A mapping camera looks down through the belly of a drone. This removable part closes the opening round it, holds a glass window 44 mm in diameter and 2 mm thick under the lens, and comes off whenever the sensor is changed.

Heights are from the ground, other sizes from the lens axis. The opening runs right across the belly, 122 mm long fore and aft, with its roof at height 170 mm and 10 mm corners in side view. The belly's surface is at 161 mm under the lens and has risen to 168 mm about 61 mm to either side. Four M3 threaded seats face down at height 169.5 mm, 36 mm to each side and 52 mm fore and aft. The lens, 40 mm across with a mouth of 34 mm, ends at 172.8 mm. The camera has 61 MP on a full-frame sensor, 36 x 24 mm, behind a focal length of 35 mm, so the picture's corners lie 32° off the axis. Dust, spray and stones thrown up by the rotors are normal. One is fitted to each of 100 aircraft a year.

The outside has to continue a doubly curved belly, while the inside needs flat seats for glass and screws. I print it in PA12 powder, which makes both in one piece without tooling and does not shatter when a stone hits it.

The shell is 1.6 mm thick and 0.8 mm short of the opening at front and rear, so it drops out freely even with paint and grit in the gap. In width it stops where the belly has risen to 168 mm. Carried further out it would run to a feather edge and break.

Tape seals the seam. Behind the 0.8 mm gap the rim stops 0.3 mm below the level of the screw seats, and left bare that slit would let dust and spray through to the lens. So once the cover is screwed on, the seam is taped over all round from outside with vinyl tape 25 mm wide, which also bridges the 7 mm or so between the cover's sides and the opening's edge. Each time the cover has been off, it is taped afresh.

The glass drops in from above on to a 2 mm ledge round a 52 mm hole, and is bonded there with neutral-cure silicone. It is then recessed 3 mm from the outer surface, and 6.8 mm below the lens. The recess saves it from scratches when the cover is laid down, but not from stones: any less than about 228 mm across can reach it through the hole. So the glass is looked over before each flight, and cut out and replaced if it is chipped.

The view sets the size of the hole. A ray to the picture's corner from the rim of the lens's mouth is 17 + 11.8 x tan 32° = 24.4 mm off the axis at the belly's surface. The brief's 44 mm glass would leave a hole that ends at 20 mm, and the corners could darken. How much of its mouth the lens uses is not known, so the hole clears all of it: it ends at 26 mm, and the 1.6 mm to spare takes up the play in the screws and the camera's sway. This takes a glass 56 mm in diameter, still 2 mm thick, which I ask of whoever buys the glass. One of 44 mm would have to stand within 2.8 mm of the lens to clear the view, with nothing to spare.

Each screw has a 10 mm boss that meets its seat at 169.5 mm, so tightening cannot bend the shell. The heads sink into 6.6 mm counterbores with 3 mm of nylon left beneath them.

The part in CadQuery (millimetres):

```python
"""Belly cover. x is to port, y aft and z up from the ground; the lens axis is at x = 0, y = -364. The pod is the drone's hull."""

import math
import cadquery as cq

SLIP = 0.3
CLEAR = {3: 3.4, 4: 4.5, 5: 5.5, 6: 6.6}  # ISO 273 medium
PRINT_WALL = 1.6
POD = [(-930, 10, 235, 255, 245, 2), (-923, 27, 218, 268, 245, 2), (-900, 50, 198, 288, 245, 2.1), (-850, 78, 176, 325, 247, 2.2),
       (-750, 107, 158, 367, 252, 2.3), (-650, 120, 154, 383, 256, 2.3), (-540, 125, 156, 381, 258, 2.4), (-400, 125, 160, 362, 260, 2.5),
       (-260, 122, 164, 345, 262, 2.6), (-160, 120, 165, 352, 264, 2.7), (-20, 118, 165, 378, 266, 2.8), (120, 114, 165, 375, 269, 2.8),
       (230, 106, 168, 344, 274, 2.7), (295, 95, 187, 348, 280, 2.6), (350, 80, 212, 348, 287, 2.4), (380, 71, 227, 348, 291, 2.3)]
NOSE_Y, FIREWALL_Y, RUN_ON = -898, 350, 15  # the ends of the pod's skin, and how far its body runs on past them
HATCH_GAP = 0.8
CAMERA_Y = -364
BELLY_NOTCH = (122, 10)
BELLY_TOP = 170
BELLY_SEAT = 169.5
BELLY_SCREWS = (72, 104)
GLASS_D = 56  # its hole is 4 less, and clears the view from the whole of the lens's mouth
GLASS_Z = 164


def row_at(rows, y):
    """The section at y, on a smooth curve through the rows that never overshoots them."""
    rates = [[(v - u) / (b[0] - a[0]) for u, v in zip(a, b)] for a, b in zip(rows, rows[1:])]
    slopes = [rates[0], *([2 * p * q / (p + q) if p * q > 0 else 0 for p, q in zip(a, b)] for a, b in zip(rates, rates[1:])), rates[-1]]
    k = min(max(sum(r[0] <= y for r in rows) - 1, 0), len(rows) - 2)
    h = rows[k + 1][0] - rows[k][0]
    t = (y - rows[k][0]) / h
    return [(1 + 2 * t) * (1 - t) ** 2 * a + t * (1 - t) ** 2 * h * p + t * t * (3 - 2 * t) * b + t * t * (t - 1) * h * q
            for a, b, p, q in zip(rows[k], rows[k + 1], slopes[k], slopes[k + 1])]


def inset_row(rows, y, wall):
    """The section at y of the surface that lies a wall further in."""
    row, after = row_at(rows, y), row_at(rows, y + 0.1)
    moved = [v + way * wall * math.hypot(1, (w - v) / 0.1) for v, w, way in zip(row[1:4], after[1:4], (-1, 1, -1))]
    return (y, *moved, *row[4:])


def section_point(row, angle):
    """The point of a section on the ray at that angle (0 is port, 90 the top)."""
    y, half, low, high, mid, full = row
    c, s = math.cos(math.radians(angle)), math.sin(math.radians(angle))
    r = (abs(c) ** full + abs(s) ** full) ** (-1 / full)
    return cq.Vector(half * r * c, y, mid + (high - mid if s > 0 else mid - low) * r * s)


def section(row):
    """The whole outline of a section."""
    points = [section_point(row, a) for a in range(-90, 270, 15)]
    return cq.Wire.assembleEdges([cq.Edge.makeSpline(points, periodic=True, parameters=list(range(25)))])


def section_places(rows, y0, y1):
    """The y of each section of a loft, closest where the outline changes fastest."""
    fine = [row_at(rows, y0 + (y1 - y0) * k / 600) for k in range(601)]
    run = [0]
    for a, b in zip(fine, fine[1:]):
        run.append(run[-1] + math.hypot(b[0] - a[0], 3 * max(abs(v - u) for u, v in zip(a[1:4], b[1:4]))))
    count = min(max(round(run[-1] / 20), 6), 48)
    places = []
    for k in range(count + 1):
        s = run[-1] * k / count
        i = min(sum(r <= s for r in run), 600)
        places.append(fine[i][0] - (fine[i][0] - fine[i - 1][0]) * (run[i] - s) / (run[i] - run[i - 1]))
    return places


def pod_body(wall=0):
    """The pod, run on a little past both its ends."""
    places = section_places(POD, NOSE_Y - RUN_ON, FIREWALL_Y + RUN_ON)
    return cq.Workplane(obj=cq.Solid.makeLoft([section(inset_row(POD, y, wall)) for y in places]))


def on_body(rows, y, z):
    """The x and y of the point of the port side at y and z."""
    _, half, low, high, mid, full = row_at(rows, y)
    return half * max(1 - abs((z - mid) / (high - mid if z > mid else mid - low)) ** full, 0) ** (1 / full), y


def belly_notch(gap=0):
    """The camera's hatch, a gap inside the pod's cut edge."""
    length, radius = BELLY_NOTCH
    return (
        cq.Workplane("XY", origin=(0, CAMERA_Y, BELLY_TOP - 30))
        .box(200, length - 2 * gap, 60 - 2 * gap)
        .edges("|X")
        .fillet(radius - gap)
    )


def belly_zone(length, top):
    return cq.Workplane("XY", origin=(0, CAMERA_Y, 150)).box(200, length, top - 150, centered=(True, True, False))


def belly_plan(length, z):
    """As wide as the pod is at the height z, so that no edge runs out to a feather."""
    sides = [on_body(POD, CAMERA_Y + k * length / 2, z) for k in (-1, 1)]
    return cq.Workplane("XY").polyline([*sides, *((-x, y) for x, y in sides[::-1])]).close()


def belly_screws(z):
    """The places of the screws at the height z."""
    return cq.Workplane("XY", origin=(0, CAMERA_Y, z)).rarray(*BELLY_SCREWS, 2, 2)


def glass_axis(z):
    return cq.Workplane("XY", origin=(0, CAMERA_Y, z))


cover = (
    belly_plan(BELLY_NOTCH[0], BELLY_SEAT - 1.5)
    .extrude(BELLY_SEAT)
    .intersect(belly_notch(HATCH_GAP))
    .cut(pod_body(PRINT_WALL).intersect(belly_zone(BELLY_NOTCH[0] - 2 * BELLY_NOTCH[1], BELLY_TOP)))
    .union(belly_screws(BELLY_SEAT).circle(10 / 2).extrude(-15))
    .union(glass_axis(GLASS_Z - 10).circle((GLASS_D + 5) / 2).extrude(12))
    .intersect(pod_body())
    .cut(glass_axis(GLASS_Z).circle((GLASS_D + SLIP) / 2).extrude(5))
    .cut(glass_axis(GLASS_Z - 6).circle((GLASS_D - 4) / 2).extrude(12))
    .cut(belly_screws(BELLY_SEAT - 6).circle(CLEAR[3] / 2).extrude(12))
    .cut(belly_screws(BELLY_SEAT - 3).circle(6.6 / 2).extrude(-10))
)

result = cover
```
